On a robot's take-out tool, this rail ties together the tops of six uprights. Along it from one end, the uprights stand at 15, 115, 240, 334, 376 and 592 mm; each top is 22 mm along the rail and 30 mm across, with an M5 thread in its middle. A vacuum valve hangs below on M5 threads at 270 and 302 mm. Plates and a sensor block, drilled 5.5 mm, are screwed flat against the front at 334, 376, 426, 474, 544, 572 and 592 mm, where no nut can be held behind. The last three uprights named are fixed to the tool's beam; suction cups pull the rail fore and aft with 42 N at 15 and at 240 mm. Every gram counts against the robot's payload. 1,500 a year.

At the free end the cups pull 319 and 94 mm beyond the nearest fixed upright, so the rail bends there with 42 × (0.319 + 0.094) = 17 Nm. A square tube of 30 × 30 × 3 mm carries this at about 7 MPa, and its width matches the uprights. I use extruded 6063-T6, sawn to 604 mm, so both end uprights are fully covered.

Screws through both walls would squeeze the tube. Instead, each vertical screw clamps only the lower wall: its head drops through a 9.5 mm hole in the top wall, and a 5.5 mm hole below takes the shank. The top holes stay open, so their edges are broken.

The 3 mm front wall is too thin for a good M5 thread. Seven 7 mm holes, lightly countersunk, take blind rivet nuts that sit flush under the plates. All holes are drilled in a jig.

The part in CadQuery (millimetres):

```python
"""Upper rail, drawn with z along it from its free end, x to the front and y down. Places such as UPRIGHTS are the tool's own: subtract RAIL_FROM to get the distance from that end."""

import cadquery as cq

CLEAR = {5: 5.5, 6: 6.6}

w, h, length, wall, r = 30, 30, 604, 3, 3  # sawn stock along z
RAIL_FROM = -850
UPRIGHTS = (-258, -474, -516, -610, -735, -835)
VALVE_SCREWS = (-548, -580)
BOX_PLATE_SCREWS = (-306, -440)
TERMINAL_AT = (-400, 72)
TERMINAL_SCREWS = [TERMINAL_AT[0] + u for u in (-24, 24)]


def through_one_wall(body, outer, spots, d):
    """Screws that clamp only a tube's far wall; head and key pass the near one, whose holes stay open and are deburred."""
    way = {5: 9.5, 6: 11}[d]
    return (
        body.copyWorkplane(outer)
        .pushPoints(spots)
        .cskHole(way, way + 0.8, 90, depth=wall + 1)
        .pushPoints(spots)
        .hole(CLEAR[d], h + 0.5)
    )


LOWER_RAIL_NUTS = (*UPRIGHTS[:3], UPRIGHTS[0] - 20, BOX_PLATE_SCREWS[0])
UPPER_RAIL_NUTS = (*LOWER_RAIL_NUTS, *TERMINAL_SCREWS)

piece = (
    cq.Workplane("XY")
    .box(w, h, length, centered=(True, True, False))
    .edges("|Z")
    .fillet(r)
    .cut(
        cq.Workplane("XY").box(
            w - 2 * wall, h - 2 * wall, length, centered=(True, True, False)
        )
    )
)

# upright screws
outer = cq.Workplane("XZ", origin=(0, -h / 2, 0))
piece = through_one_wall(piece, outer, [(0, y - RAIL_FROM) for y in UPRIGHTS + VALVE_SCREWS], 5)

# rivet nuts
front = cq.Workplane("YZ", origin=(w / 2, 0, 0))
piece = (
    piece.copyWorkplane(front)
    .pushPoints([(0, y - RAIL_FROM) for y in UPPER_RAIL_NUTS])
    .cskHole(7, 8.2, 90, depth=wall + 1)
)

result = piece
```
